A shelf in a vacuum coater carries a sputter supply (114×200×80, 2 kg) and a thread supply (102×178×41, 1.2 kg), and walls them off from the bay into which an operator reaches with the hood open. From the cabinet's middle (x), front (y) and bench (z), it spans frames 269.9 apart with M4 screws at y 215 and 415, z 427; the supplies' M4 threads, 80×160 apart, centre on x -66, y 305 and x 66, y 316; a pulse board (M3, 100×70 apart) centres on x 70, z 492; M20 cable glands lead into the bay at x ±55, z 580; and cables rise at x ±66, y 432 and x 3, y 345. The room is y 173 to 451, from valve tops at z 435 (z 410 beside the frames) to a deck at z 601; 300 a year.

Shelf and wall are one piece of 1.9 mm steel, laser cut, folded and zinc plated, so no joint is needed between them. The top lies at z 442, which leaves 5 mm between its underside and the valves.

The front edge turns up into a wall that ends 7 mm below the deck, too little for a 12 mm test finger. The wall also holds the pulse board and, in two 20.2 mm holes, the cable glands.

Each side turns down 24 mm against its frame. Its 5.4 mm holes take clinch nuts, because 1.9 mm of sheet would give M4 fewer than three turns. The supplies weigh 31 N together. Taken as a plain plate 262 mm wide and 266 mm deep, the shelf sags about 0.2 mm under them, so it needs no ribs.

Three slots of 90 × 18 mm let the cables through, and small oblong holes take cable tie mounts.

The model, in build123d:

```python
"""Supply shelf. Carries both source supplies and the pulse board; its upright front walls them off from the source bay.

x and y are the cabinet's; z = 0 is the shelf's top face, 442 above the bench.
"""

from math import cos, radians, sin
from build123d import *

X, Y, Z = Vector(1, 0, 0), Vector(0, 1, 0), Vector(0, 0, 1)
SIDES = (-1, 1)  # left, right
CUT = Mode.SUBTRACT
CLEAR = {2: 2.4, 3: 3.4, 4: 4.5, 5: 5.5, 6: 6.6, 8: 9}  # clearance holes


def polar(r, angle):
    return r * cos(radians(angle)), r * sin(radians(angle))


def corners(u, v):
    return [(a * u, b * v) for a in SIDES for b in SIDES]


def at(point, way=Z, x_dir=None):
    """The place at a point whose z axis runs along way."""
    return Plane(origin=point, x_dir=x_dir, z_dir=way).location


PANEL = 1.52
FRAME_X = 138
FRAME_T = 3.04
FRAME_TOP = 601
FLANGE = 24
FRAME_IN = FRAME_X - FRAME_T
PANEL_BACK = 458
REAR_Y = PANEL_BACK - PANEL  # outer face of the rear panel
FRAME_BACK = REAR_Y - PANEL
DECK_TOP = FRAME_TOP + PANEL
SHELF_Z, SHELF_T, SHELF_Y, SHELF_SCREWS = 442, 1.9, (178, 448), [(215, 427), (415, 427)]
GRIPS = [(-s * 55, 580) for s in SIDES]
GRIP_THREAD = (20, 1.5, 8)
LOOM_Y, LOOM_SLOT = 432, (90, 18)  # the cables pass the shelf here
DECK_GROMMET = (-92, LOOM_Y)
SUPPLY_X, SUPPLY_BACK, SUPPLY_SIZES, SUPPLY_HOLES = 66, 405, ((114, 200, 80), (102, 178, 41)), corners(40, 80)  # sputter, thread
SUPPLY_AT = [(s * SUPPLY_X, SUPPLY_BACK - size[1] / 2) for s, size in zip(SIDES, SUPPLY_SIZES)]
PULSER_AT = (70, 492)
PULSER_HOLES = corners(50, 35)
PULSER_POSTS = [(PULSER_AT[0] - u, PULSER_AT[1] + v) for u, v in PULSER_HOLES]
DUCT_AT = (-70, 330)
HOOD_SWITCH_AT = (92, 245)
CLINCH = {4: (5.4, 7.9), 5: (6.4, 8.7)}
TIE_HOLE = (8, 4.8, 0.8)
BRIDGE_Y = 326
BRIDGE_Z = 222
BRIDGE_RAMP = 45
BRIDGE_KNEE = -62
SHELF_UNDER, WALL_BACK, LANE_X = SHELF_Z - SHELF_T, SHELF_Y[0] + SHELF_T, 3  # the lane lies between the source supplies
LOOM_SLOTS = [*[Pos(s * SUPPLY_X, LOOM_Y) for s in SIDES], Pos(LANE_X, 345) * Rot(0, 0, 90)]  # mains; hood switch; the supplies' control cables
FRAME_TIES = {-1: {"feed": (420, 134, Z), "bond": (410, 280, Y), "gauge side": (335, 402, Y), "left": (250, 400, Z), "door": (163, 327, Y), "earth riser": (435, 520, Z)},  # y, z and the way of the bundle
              1: {"gas": (285, 402, Y), "bay": (200, 402, Y), "riser": (435, 480, Z), "top": (395, 579, Y), "nose": (128, 110, Y + Z), "toe": (132, 72, Y + Z)}}
TIES = {  # by sheet; a mount's x axis runs along its bundle
    **{sheet: {name: at((s * FRAME_IN, y, z), -s * X, way) for name, (y, z, way) in FRAME_TIES[s].items()} for sheet, s in zip(("Left frame", "Right frame"), SIDES)},
    "Cable bridge": {"bridge right": Pos(62, BRIDGE_Y, BRIDGE_Z), "bridge left": Pos(-45, BRIDGE_Y, BRIDGE_Z),
                     "ramp": Pos(BRIDGE_KNEE, BRIDGE_Y, BRIDGE_Z) * Rot(0, BRIDGE_RAMP, 0) * at((-62, 0, 0), Z, Y)},
    "Supply shelf": {**{name: at((x, y, SHELF_UNDER), -Z, way) for name, x, y, way in (("corner", 116, 375, Y), ("control", 62, 378, X), ("cross start", 104, 308, Y), ("cross right", 58, 275, X),
                                                                                     ("cross middle", -20, 275, X), ("cross left", -84, 275, X), ("gland", -54, 238, Y))},
                     "thread mains": Pos(0, LOOM_Y + 5, SHELF_Z), "lane": at((LANE_X, 280, SHELF_Z), Z, Y),
                     **{name: at((x, SHELF_Y[0], 505), -Y, X) for name, x in (("wall right", 78), ("wall middle", 32))}, "post": at((108, SHELF_Y[0], 462), -Y, Z),
                     **{name: at((x, WALL_BACK, 553), Y, X) for name, x in (("spans", 10), ("plus", 79))}, "set value": at((-14, WALL_BACK, 500), Y, Z)},
    "Rear panel": {name: at((x, FRAME_BACK, z), -Y, way) for name, x, z, way in (
        ("live", -20, 100, X), ("neutral", 88, 180, Z), ("rail right", -5, 240, X), ("duct foot", DUCT_AT[0], 268, Z), ("duct head", DUCT_AT[0], 395, Z),
        ("rail left", -103, 215, Z), ("feed plug", -103, 150, Z), ("fan side", 68, 255, Z))},
    "Deck": {"hood switch": at((HOOD_SWITCH_AT[0], 290, FRAME_TOP), -Z, Y), "hood earth": Pos(DECK_GROMMET[0] + 32, DECK_GROMMET[1], DECK_TOP)},
}


def block(x0, x1, y0, y1, z0, z1, mode=Mode.ADD):
    with Locations(((x0 + x1) / 2, (y0 + y1) / 2, (z0 + z1) / 2)):
        Box(abs(x1 - x0), abs(y1 - y0), abs(z1 - z0), mode=mode)


def rod(d, z0, z1, places=((0, 0),), mode=Mode.ADD):
    with Locations(*[(x, y, (z0 + z1) / 2) for x, y in places]):
        Cylinder(d / 2, abs(z1 - z0), mode=mode)


def bore(d, z0, z1, places=((0, 0),)):
    rod(d, z0, z1, places, CUT)


def drill(d, points, way, depth, mode=CUT):
    with Locations(*[at(point, way) for point in points]):
        rod(d, 0, depth, mode=mode)


def slots(centre, size, pitch=(0, 0), count=(1, 1), angle=0):
    with BuildSketch() as sketch:
        with Locations(centre), GridLocations(*pitch, *count):
            SlotOverall(*size, rotation=angle)
    return sketch.sketch


def slab(sketch, axis, a, b, mode=Mode.ADD):
    """Extrudes a sketch from a to b along X (drawn in y, z), Y (in x, z) or Z (in x, y)."""
    plane = Plane.YZ.offset(a) if axis == X else Plane.XZ.offset(-a) if axis == Y else Plane.XY.offset(a)
    extrude(plane * sketch, abs(b - a), dir=axis * (1 if b > a else -1), mode=mode)


def course(start, heading, steps, inset=0):
    """Draws flats and bends (positive to the left), inset to the right; gives the two ends."""
    point, right = Vector(*start), lambda h: Vector(*polar(1, h - 90))
    first = point + right(heading) * inset
    for step in steps:
        if isinstance(step, tuple):
            r, angle = step[0] * (1 if step[1] < 0 else -1), step[1]
            centre = point + right(heading) * r
            ThreePointArc(*[centre - right(heading + angle * k) * (r - inset) for k in (0, 0.5, 1)])
            heading += angle
            point = centre - right(heading) * r
        else:
            ahead = point + Vector(*polar(step, heading))
            Line(point + right(heading) * inset, ahead + right(heading) * inset)
            point = ahead
    return first, point + right(heading) * inset


def strip(start, heading, steps, t, inset=0):
    """The section of a sheet of thickness t that lies to the right of a course."""
    with BuildSketch() as sketch:
        with BuildLine():
            for ends in zip(course(start, heading, steps, inset), course(start, heading, steps, inset + t)):
                Line(*ends)
        make_face()
    return sketch.sketch


def fold(point, out, up, width, height, t):
    """A flange of inside radius t; point is the middle of its outer corner, as if this were sharp."""
    section = strip((-2 * t, 0), 0, [(2 * t, 90), height - 2 * t], -t)
    extrude(Plane(origin=point, x_dir=out, z_dir=out.cross(up)) * section, width / 2, both=True)


def tie_holes(places, t):
    """Seats for tie mounts, in a sheet of this thickness."""
    for place in places:
        with BuildSketch(Plane(place)) as hole:
            RectangleRounded(*TIE_HOLE)
        extrude(hole.sketch, -t, mode=CUT)


t, (front, back) = SHELF_T, SHELF_Y
half = FRAME_IN - 2 * t
with BuildPart() as part:
    block(-half, half, front + 2 * t, back, -t, 0)
    fold((0, front, -t), -Y, Z, 2 * half, FRAME_TOP - SHELF_Z - 5, t)
    for s in SIDES:
        fold((s * FRAME_IN, (front + back) / 2 + 8, 0), s * X, -Z, back - front - 16, FLANGE, t)
    drill(CLINCH[4][0], [(-FRAME_IN, y, z - SHELF_Z) for y, z in SHELF_SCREWS], X, 2 * FRAME_IN)
    bore(CLEAR[4], -t, 0, [(x + u, y + v) for x, y in SUPPLY_AT for u, v in SUPPLY_HOLES])
    drill(CLEAR[3], [(x, front, z - SHELF_Z) for x, z in PULSER_POSTS], Y, t)
    drill(GRIP_THREAD[0] + 0.2, [(x, front, z - SHELF_Z) for x, z in GRIPS], Y, t)  # EN 62444 cable glands, M20
    for place in LOOM_SLOTS:
        slab(place * slots((0, 0), LOOM_SLOT), Z, -t, 0, CUT)
    tie_holes([Pos(0, 0, -SHELF_Z) * place for place in TIES["Supply shelf"].values()], t)

result = part.part
```
